A drop-down front door on a computer case has a thin decorative face; this part goes behind it and does the work. 3,000 a year.

From the case's front left lower corner (x right, y back, z up), the face's inner surfaces are x = 3 and 197, y = 1, and z = 133.5 at the top. It is held by M3 screws through its sides at y = 6.5, z = 24.5 and 109. The fixed wall behind starts at y = 13, and the door can be pushed in 2.5 mm at the top. The wall has a window at x = 22 to 58, z = 126.5 to 135.5, through which the door can reach the lock. Below z = 21 there is no wall outside x = 5.6 and 194.4, so the door's lower corners can swing back past y = 13 there.

The door turns on 4 mm pivots along y = 7.5, z = 11. A magnetic latch meets it at (68, 126), y = 2, and holds with 10 N. Two check straps fix to 4.2 mm clinch posts at (28, 119) and (186, 119).

The lock's axis is (33, 152). Its cam lies between y = 16.2 and 19.2, is 12 mm wide, reaches 23 mm, and turns from pointing right to pointing down. It must trap the door.

The latch is magnetic, so the part has to be steel: 1 mm DX51D, zinc coated, turret punched and folded. A flat plate lies against the face, with its back at y = 2 where the latch meets it.

Side flanges reach y = 10.5, which leaves the 2.5 mm for the push. Around the pivots they go to 11.5 mm, so that 4 mm of sheet surrounds the axis. The pivot holes are 4.2 mm. Four extruded M3 collars in the flanges take the face's screws.

For the lock, a tongue 34 mm wide runs back from the top edge to y = 25. The cam drops into a slot in it and ends 4.5 mm below the tongue's upper face. The slot is 26 mm long because the cam enters on an arc. It leaves 0.6 mm behind the cam and 1 mm in front, so the locked door can be pulled out 0.6 mm and pushed in 1 mm, which is short of the 1.5 mm that trips the latch. The strap posts' holes are drawn at 4.1 mm, as press fits; for clinching they are punched to the post maker's size.

The model, in OpenSCAD:

```openscad
/* Door frame. Behind the door face */

$fn = 96;
eps = 0.01;

T = 1;
R = 1;
BEND = T + R;
COLLAR_H = 1.1;
WIDTH = 200;
SIDE = 198;
FRONT = 13;
PANEL_X = WIDTH - SIDE;
PANEL_SCREW_Y = 7.5;
DOOR_Z = [6.5, 134.5];
DOOR_SCREW_Y = 6.5;
DOOR_SCREW_Z = [24.5, 109];
HINGE_Z = 11;
PIVOT_D = 4;
PLAY = 0.2;
LUG_R = 4;
STRAP_X = [28, 186];
STRAP_DOOR_Z = 119;
LOCK_X = 33;
LOCK_L = 16;
CAM_L = 23;
CAM_W = 12;
CAM_T = 3;
CAM_PLAY = 0.6;
CAM_Y = LOCK_L + PLAY;
TONGUE_X = [23, 57];
TONGUE_END = 25;
TONGUE_R = 3;
LATCH_PUSH = 1.5;
LATCH_STROKE = LATCH_PUSH + 1;  // the latch trips at its push and has overtravel; the shut door stands this far off the front wall
DOOR_D = FRONT - LATCH_STROKE;
STUD_D = 4.2;
CLINCH = 0.1;
THREAD = 3;

top = DOOR_Z[1] - T;

// A plate or a notch between limits.
module block(x, y, z) {
    translate([x[0], y[0], z[0]])
        cube([x[1] - x[0], y[1] - y[0], z[1] - z[0]]);
}

// A plan between limits, with both front corners rounded.
module channel_plan(x, y, r) {
    hull() {
        translate([x[0], y[0] + r])
            square([x[1] - x[0], y[1] - y[0] - r]);
        for (cx = [x[0] + r, x[1] - r])
            translate([cx, y[0] + r]) circle(r);
    }
}

// The front sheet with a flange bent aft at each side.
module channel(high, edge) {
    translate([0, 0, DOOR_Z[0]])
        linear_extrude(high - DOOR_Z[0])
            difference() {
                channel_plan([PANEL_X + T, SIDE - T], [T, edge], BEND);
                channel_plan([PANEL_X + 2 * T, SIDE - 2 * T], [2 * T, edge + eps], R);
            }
}

// A side view between limits, with the upper front corner rounded.
module tongue_side(y, z, r) {
    hull() {
        translate([y[0], z[0]])
            square([y[1] - y[0], z[1] - z[0] - r]);
        translate([y[0] + r, z[0]])
            square([y[1] - y[0] - r, z[1] - z[0]]);
        translate([y[0] + r, z[1] - r]) circle(r);
    }
}

module tongue() {
    width = TONGUE_X[1] - TONGUE_X[0];
    intersection() {
        translate([TONGUE_X[0] - eps, 0, 0])
            rotate([90, 0, 90])
                linear_extrude(width + 2 * eps)
                    difference() {
                        tongue_side([T, TONGUE_END], [top - 5, top], BEND);
                        tongue_side([2 * T, TONGUE_END + eps], [top - 5 - eps, top - T], R);
                    }
        // rounded free end
        translate([0, 0, top - 5 - eps])
            linear_extrude(5 + 2 * eps)
                hull() {
                    translate([TONGUE_X[0], 0])
                        square([width, TONGUE_END - TONGUE_R]);
                    for (x = [TONGUE_X[0] + TONGUE_R, TONGUE_X[1] - TONGUE_R])
                        translate([x, TONGUE_END - TONGUE_R]) circle(TONGUE_R);
                }
    }
}

difference() {
    union() {
        // the flanges are deeper round the pivots
        channel(top - BEND, DOOR_D);
        channel(HINGE_Z + LUG_R, PANEL_SCREW_Y + LUG_R);

        tongue();

        // extruded collars for the door screws
        for (side = [[PANEL_X + T, 1], [SIDE - T, -1]], z = DOOR_SCREW_Z)
            translate([side[0], DOOR_SCREW_Y, z])
                rotate([0, side[1] * 90, 0])
                    cylinder(d = THREAD + T, h = T + COLLAR_H);
    }

    // the cam drops in here
    block(
        [LOCK_X - CAM_W / 2 - 1, LOCK_X + CAM_L - 4],
        [CAM_Y - 1, CAM_Y + CAM_T + CAM_PLAY],
        [top - T - eps, top + eps]
    );

    // door pivots, through both flanges
    translate([0, PANEL_SCREW_Y, HINGE_Z])
        rotate([0, 90, 0])
            cylinder(d = PIVOT_D + PLAY, h = WIDTH);

    // strap studs
    for (x = STRAP_X)
        translate([x, 0, STRAP_DOOR_Z])
            rotate([-90, 0, 0])
                cylinder(d = STUD_D - CLINCH, h = 2 * T + eps);

    // tapped holes for the door screws
    for (z = DOOR_SCREW_Z)
        translate([0, DOOR_SCREW_Y, z])
            rotate([0, 90, 0])
                cylinder(d = THREAD, h = WIDTH);
}
```
